A breaker must hold 105 A and trip at 130 A, and this part turns the heat of a conductor into that movement. The conductor has a flat upright face 7 mm wide, from 9.5 to 22 mm above the back of the case, and gives off about 6 W at 100 A; at 47 mm height the part must carry an M2.5 adjusting screw, whose end stands 0.8 mm from a trip lever. The lever lets go after another 0.9 mm and asks about 3 N; between 39 and 47 mm the part moves inside a fork 8 mm wide, and the case roof is at 57 mm. Needed: 600,000 a year.

The part has to bend when warm and still push 3 N, so it is a cantilever of bimetal strip: 7 mm wide, 1 mm thick and 41 mm long. It starts at 10 mm height, and its lowest 3 mm are brazed to the hot face. That leaves 34 mm free up to the screw.

Thickness is a balance. A thin strip bends further when warm, but yields more under load. At 1 mm it has about 7 N/mm at the screw, so 3 N costs 0.4 mm. The screw must then travel 0.8 + 0.9 + 0.4 = 2.1 mm. The estimate is 1.7 mm at 105 A and 2.5 mm at 130 A, still to be tested.

The 7 mm width passes the 8 mm fork. One millimetre of metal holds too little M2.5 thread, so a collar is drawn 0.9 mm high, for 1.9 mm in all. The strip is then blanked, with 1 mm corners.

The model, in FreeCAD:

```python
"""Bimetal."""

import FreeCAD as App
import Part
from FreeCAD import Vector

HEATER_W = 7
BIMETAL_T = 1
BIMETAL_Z = (10, 51)
COLLAR = 0.9
ADJUST_Z = 47
ADJUST_D = 2.5

Y = Vector(0, 1, 0)

strip = Part.makeBox(HEATER_W, BIMETAL_T, BIMETAL_Z[1] - BIMETAL_Z[0], Vector(-HEATER_W / 2, 0, BIMETAL_Z[0]))
corners = [e for e in strip.Edges if e.BoundBox.YLength > BIMETAL_T / 2]
strip = strip.makeFillet(1, corners)

collar = Part.makeCylinder((ADJUST_D + BIMETAL_T) / 2, COLLAR, Vector(0, -COLLAR, ADJUST_Z), Y)  # drawn collar, M2.5
hole = Part.makeCylinder(ADJUST_D / 2, 4, Vector(0, -2, ADJUST_Z), Y)
strip = strip.fuse(collar).cut(hole).removeSplitter()

result = strip
Part.show(result)
```
